Please design the outward-facing wall of a gantry column's hollow foot. Eight walls form the foot. Measure from the column's axis at floor level. This wall's inner face meets the base plate's top at z = 55.4 mm, 319 mm outward, between y = -248 and +248. It leans in to the underside of a neck plate at z = 929, 108 mm outward, between y = -98 and +98. The foot is 216 mm square there. The inner faces of the two neighbouring corner walls meet it along the sloping edges.

The whole foot carries 16 kN downward and 1.9 kN sideways at a height of 2,250 mm. It stands in a dry, dusty hall. We need 160 walls a year.

The neighbours fix the four edges, so a flat trapezium does the job. It is laser-cut from S235, which welds readily, and needs no folding.

It is 496 mm wide at the base, about 197 mm at the top and 897 mm long. I chose 7.94 mm plate. At the neck, where the foot is narrowest, the moment is 1.9 kN × 1.32 m = 2.5 kN m. On a 216 mm square ring of this thickness that gives about 5 MPa, so the wall is chosen for stiffness and easy welding.

The top edge is cut square, but the plate leans. Its outer corner would strike the neck plate if the inner face ran to full height. The outline therefore ends 1.9 mm short along the slope. The side edges are square too: the walls touch at their inner edges and leave an open V of about 43° outside for the weld.

CAD program (CadQuery, mm):

```python
"""Foot outer side, drawn flat: the origin is the middle of the inner face's bottom edge, not the column's axis; y runs up the slope, z out of the foot."""

import math
import cadquery as cq

BASE_Z = 30
BASE_T = 25.4
BASE_IN = 98
FOOT_T, FOOT_LOW, FOOT_HIGH = 7.94, (417, 302, 54), (108, 108, 10)  # inside: half length, half width, corner cut
NECK_Z = 929

BASE_TOP = BASE_Z + BASE_T

rise = NECK_Z - BASE_TOP
run = FOOT_LOW[0] - BASE_IN - FOOT_HIGH[0]
slope = math.hypot(run, rise)
short = 1 - FOOT_T * run / slope / rise  # the plate's outer face ends at the neck's height

low = FOOT_LOW[1] - FOOT_LOW[2]
high = low + (FOOT_HIGH[1] - FOOT_HIGH[2] - low) * short

result = (
    cq.Workplane("XY")
    .polyline([(-low, 0), (low, 0), (high, slope * short), (-high, slope * short)])
    .close()
    .extrude(FOOT_T)
)
```
